Please design the underside of a left artificial foot. It takes the wear inside a shoe or on a bare floor, bends with the toes by 20°, and passes a stride of 1,200 N to a softer heel cushion above.

It is glued on along a joint seen from the side like this, measured from the ankle bolt's axis in the ankle top: level at 67 mm down from the heel to 33 mm ahead; falling to 91 mm down at 108 mm ahead; rising to 76.5 mm at 230 mm ahead. The bends are rounded, 100 mm at the arch and 90 mm at the ball. Its sides continue the foot's skin.

The ankle bolt is reached from below on the axis. A foam plug closes that way; its head, 33 mm across before it is squeezed, lies in the sole and is made to the sole's thickness.

The shoe's heel is 20 to 25 mm high. Yearly need: 1,500.

Wear asks for a denser foam than the heel's, and the toes ask for one that still bends. Microcellular polyurethane at 0.5 g/cm³ and Shore A 65 does both, with a modulus near 6 MPa.

I keep the thickness at 7 mm from heel to toe. An even layer bends with the toes without a stiff spot, and at the heel it adds little to the give of the cushion above. The underside therefore runs parallel to the joint, with a 97 mm radius under the ball for rolling over. Its heel ends up 22 mm above the ball, which matches the shoe.

The hole for the plug is 31 mm, so the 33 mm head is squeezed by 2 mm and stays in by itself. Round the top edge runs a bead 1.2 mm high that stands out 0.5 mm. One mould half forms the glued face, the other the tread and the hole.

The model, in build123d:

```python
"""Sole."""

from functools import cache
from math import hypot
from build123d import *

RIBS = [
    [(3, 63, -78), (3, 74, -70), (2, 79, -58), (1, 78, -42), (-1, 73, -26), (-2, 69, -14), (-2, 65, -6), (-2, 62, 0)],  # back of the heel
    [(-12, 54, -78), (-21, 63, -70), (-24, 68, -58), (-25, 67, -42), (-23, 63, -26), (-20, 59, -14), (-18, 54, -6), (-17, 52, 0)],
    [(-21, 29, -79), (-33, 32, -70), (-35, 34, -58), (-35, 35, -42), (-34, 34, -26), (-32, 32, -15), (-31, 30, -6), (-30, 29, 0)],
    [(-18, -11, -77), (-30, -10, -68), (-33, -7, -57), (-36, -3, -42), (-37, 0, -28), (-38, 2, -16), (-39, 3, -7), (-39, 3, 0)],  # inner ankle
    [(-18, -56, -82), (-30, -53, -72), (-36, -50, -63), (-39, -45, -48), (-39, -38, -33), (-37, -30, -20), (-36, -23, -8), (-35, -21, 0)],  # arch
    [(-38, -102, -104), (-50, -100, -96), (-49, -105, -80), (-44, -93, -60), (-37, -76, -42), (-34, -56, -25), (-31, -42, -10), (-30, -36, 0)],  # ball
    [(-37, -163, -96), (-46, -164, -89), (-43, -168, -74), (-37, -148, -67), (-31, -116, -56), (-27, -80, -34), (-25, -54, -11), (-24, -45, 0)],
    [(-32, -210, -90), (-40, -217, -83), (-34, -217, -62), (-26, -185, -66), (-25, -139, -62), (-21, -96, -39), (-18, -62, -10), (-17, -53, 0)],  # big toe
    [(-10, -208, -90), (-10, -219, -82), (-9, -218, -65), (-11, -188, -67), (-15, -143, -62), (-14, -99, -40), (-12, -67, -10), (-10, -59, 0)],  # first toe gap
    [(8, -206, -91), (10, -216, -83), (9, -214, -68), (7, -187, -69), (0, -142, -63), (-4, -99, -41), (-4, -69, -10), (-3, -61, 0)],
    [(19, -195, -93), (24, -202, -84), (23, -201, -70), (22, -177, -70), (15, -138, -65), (8, -96, -42), (4, -64, -11), (4, -58, 0)],
    [(30, -178, -95), (36, -183, -87), (36, -179, -74), (36, -162, -74), (31, -130, -68), (22, -90, -44), (14, -57, -11), (12, -51, 0)],  # last toe gap
    [(41, -160, -97), (51, -162, -89), (49, -161, -75), (46, -143, -74), (41, -115, -69), (31, -79, -46), (22, -49, -11), (19, -42, 0)],  # little toe
    [(43, -116, -103), (53, -115, -96), (50, -112, -79), (45, -98, -68), (40, -78, -55), (34, -56, -35), (28, -36, -10), (27, -31, 0)],
    [(33, -58, -85), (44, -57, -77), (41, -55, -66), (39, -47, -53), (37, -38, -40), (35, -28, -24), (34, -19, -8), (34, -17, 0)],
    [(27, -3, -76), (39, -3, -67), (39, -2, -57), (39, -1, -43), (37, 1, -29), (36, 2, -17), (36, 2, -7), (37, 2, 0)],  # outer ankle
    [(25, 36, -78), (36, 38, -70), (38, 38, -58), (37, 37, -42), (34, 35, -27), (30, 33, -15), (28, 30, -6), (28, 29, 0)],
    [(17, 58, -78), (25, 66, -70), (26, 70, -58), (26, 68, -42), (21, 64, -26), (17, 60, -14), (14, 55, -6), (13, 52, 0)],
]
RIM_LEVEL = len(RIBS[0]) - 1
TOE_GAPS = {8: 6, 9: 6, 10: 6, 11: 5}  # the rib that a gap follows: its depth
GAP_REACH = 7.5  # the toes round off over this width beside a gap
GAP_RUN = [(0.4, 0), (1.2, 0.25), (1.6, 0.7), (2.1, 0.9), (2.9, 1), (3.1, 0.85), (3.3, 0.4), (3.5, 0)]  # level along the rib, share of the depth
SEAM = [(-230, -76.5), (-108, -91), (-33, -67), (90, -67)]  # y, z of the sole's seam: toe, ball, arch, heel
BALL_R, ARCH_R = 90, 100
SOLE_T = 7
BEAD_W, BEAD_H = 1.2, 0.5  # the bead round the sole's top edge: its height, and how far it stands out
REACH = 70  # half the width of the slabs that divide the foot
PLUG_HEAD_D = 31


def blend(points, t, closed=False):
    """The place t on the cubic B-spline that the points steer; an open one ends on its first and last point."""
    if closed:
        k, padded = int(t), [points[-1], *points, *points[:2]]
    else:
        k, padded = min(int(t), len(points) - 2), [points[0] * 2 - points[1], *points, points[-1] * 2 - points[-2]]
    f = t - k
    weights = ((1 - f) ** 3, 3 * f**3 - 6 * f**2 + 4, -3 * f**3 + 3 * f**2 + 3 * f + 1, f**3)
    return sum((p * (w / 6) for p, w in zip(padded[k:], weights)), Vector())


def outline(level, stations):
    """Points of the plain last's outline at one level of its ribs."""
    ring = [blend([Vector(p) for p in rib], level) for rib in RIBS]
    return [blend(ring, u, closed=True) for u in stations]


def gap_share(level):
    for (a, low), (b, high) in zip(GAP_RUN, GAP_RUN[1:]):
        if a <= level < b:
            return low + (high - low) * (level - a) / (b - a)
    return 0


@cache
def skin(grow=0):
    """One loft through the last's outlines, with the gaps between the toes sunk into them; or one parallel to it."""
    beside_gaps = [gap + side * step for gap in TOE_GAPS for side in (-1, 1) for step in (0.04, 0.09, 0.16)]
    stations = sorted([k / 4 for k in range(4 * len(RIBS))] + beside_gaps + [0.12 + rib + k / 4 for rib in (7, 11) for k in (1, 2)])
    wires = []
    for level in (0.1 + k / 5 for k in range(5 * RIM_LEVEL + 1)):
        ring, above, points = outline(level, stations), outline(level + 0.01, stations), []
        for k, p in enumerate(ring):
            outward = (ring[(k + 1) % len(ring)] - ring[k - 1]).cross(above[k] - p).normalized()
            away = {gap: hypot((p - ring[stations.index(gap)]).length, 0.5) - 0.5 for gap in TOE_GAPS}
            points.append(p - outward * (gap_share(level) * sum(depth * max(1 - away[gap] / GAP_REACH, 0) ** 2.5 for gap, depth in TOE_GAPS.items()) - grow))
        wires.append(Wire([Edge.make_spline(points, periodic=True, parameters=[*stations, len(RIBS)])]))
    return Shell.make_loft(wires)


def seam_line(lift=0):
    """The sole's seam seen from the side, or a line parallel to it."""
    corners = [Vector(p) for p in SEAM]
    normals = [(b - a).normalized().rotate(Axis.Z, 90) for a, b in zip(corners, corners[1:])]
    shifts = [(a + b) / (1 + a.dot(b)) for a, b in zip(normals[:1] + normals, normals + normals[-1:])]
    with BuildLine() as line:
        FilletPolyline([p + s * lift for p, s in zip(corners, shifts)], radius=[BALL_R - lift, ARCH_R + lift])
    return line.wire()


def seam_side(lift, to_z):
    """All that lies between a line parallel to the seam and the height to_z, seen from the side."""
    line = seam_line(lift)
    with BuildSketch() as sketch:
        with BuildLine():
            add(line)
            Polyline(line @ 0, ((line @ 0).X, to_z), ((line @ 1).X, to_z), line @ 1)
        make_face()
    return sketch.sketch


def slab(lift, to_z):
    with BuildPart() as part:
        extrude(Plane.YZ * seam_side(lift, to_z), amount=REACH, both=True)
    return part.part


def inside_skin(block, grow=0):
    """The part of a block that lies inside the foot's skin."""
    return min(Compound(block.split(skin(grow), Keep.ALL)).solids(), key=lambda s: s.bounding_box().size.X)


@cache
def make_sole():
    with BuildPart() as part:
        add(inside_skin(slab(-SOLE_T, 0) - slab(0, 1)))
        add(inside_skin(slab(-BEAD_W, 0) - slab(0, 1), BEAD_H))
        Hole(PLUG_HEAD_D / 2, 120)
    return part.part


result = make_sole()
```
